Two geared motors in a robot's calf move the foot through push rods. Design the lever between one motor and its rod; each robot has four, so 400 a year.

Datum: the motor's output face and axis. The 44 mm output has a 16 mm pilot 2 mm proud, a 3 mm pin 3 mm proud at 16 mm radius, and eight M4 threads on a 32 mm circle. The pin points toward the rod, midway between two of the threads.

The rod ends in a ball joint whose centre lies 46 mm from the axis and 10 mm behind the output face, on the motor's side. Its M8 stud points outward: the collar seats level with the output face, and 10 mm of thread follows.

The lever swings from 53 degrees below level to 36 above. Torque peaks at 75 N m and the rod force at 2.7 kN, both ways. The calf cover leaves 11 mm outside the output face and 56 mm from the axis.

Torque must pass through the M4 screws by friction, and that settles the fastening. With all eight, each holds 75/(8 × 0.016) = 586 N, which at a friction of 0.15 asks for 3.9 kN of preload. Four would need 7.8 kN each, more than an M4 screw of the highest usual grade is tightened to.

The lever is a flat plate, milled from 7075-T6 and anodised black. It is 10 mm thick, so the whole of the stud's thread is engaged and 1 mm remains to the cover. One face does both jobs: it seats on the motor and takes the stud's collar.

The outline runs from a 22 mm radius round the output to 8 mm round the stud, widest where the bending is greatest. The screw heads sink into 5 mm counterbores, so nothing stands toward the cover.

The model, in CadQuery:

```python
"""Ankle crank. z runs from the drive's output face; the ball stud lies along z, and its collar seats on that face."""

import math
import cadquery as cq

CLEAR = {2.5: 2.9, 3: 3.4, 4: 4.5, 5: 5.5, 6: 6.6}  # ISO 273, medium
SINK = {2.5: 5.2, 3: 6.2, 4: 7.6, 5: 9.2, 6: 11}  # counterbores
LEAD_IN = 0.5  # chamfer at the mouth of each seat

# Ankle drive's output
PCD = 32
M = 4
COUNT = 8
PILOT = 16
OUT_D = 44

DOWEL = 3
ANKLE_CRANK = 46
ANKLE_CRANK_T = 10
LINK_M = 8

# Tangent points of the straight flanks on the two round ends
hub_r = OUT_D / 2
c = (hub_r - LINK_M) / ANKLE_CRANK
s = math.sqrt(1 - c**2)

crank = (
    cq.Workplane("XY")
    .moveTo(hub_r * c, -hub_r * s)
    .lineTo(ANKLE_CRANK + LINK_M * c, -LINK_M * s)
    .threePointArc((ANKLE_CRANK + LINK_M, 0), (ANKLE_CRANK + LINK_M * c, LINK_M * s))
    .lineTo(hub_r * c, hub_r * s)
    .threePointArc((-hub_r, 0), (hub_r * c, -hub_r * s))
    .close()
    .extrude(ANKLE_CRANK_T)
)

# Pilot bore, dowel hole and screw holes for the drive's output
crank = (
    crank.faces(">Z").workplane(origin=(0, 0, 0))
    .hole(PILOT)
    .faces("<Z").edges(cq.selectors.NearestToPointSelector((0, 0, 0)))
    .chamfer(LEAD_IN)
)
crank = (
    crank.faces(">Z").workplane(origin=(0, 0, 0))
    .pushPoints([(PCD / 2, 0)])
    .hole(DOWEL + 0.1)
)
crank = (
    crank.faces(">Z").workplane(origin=(0, 0, 0))
    .polarArray(PCD / 2, 180 / COUNT, 360, COUNT)
    .cboreHole(CLEAR[M], SINK[M], ANKLE_CRANK_T - 5)
)

# Ball stud
crank = (
    crank.faces(">Z").workplane(origin=(0, 0, 0))
    .pushPoints([(ANKLE_CRANK, 0)])
    .hole(LINK_M)
)

result = crank
```
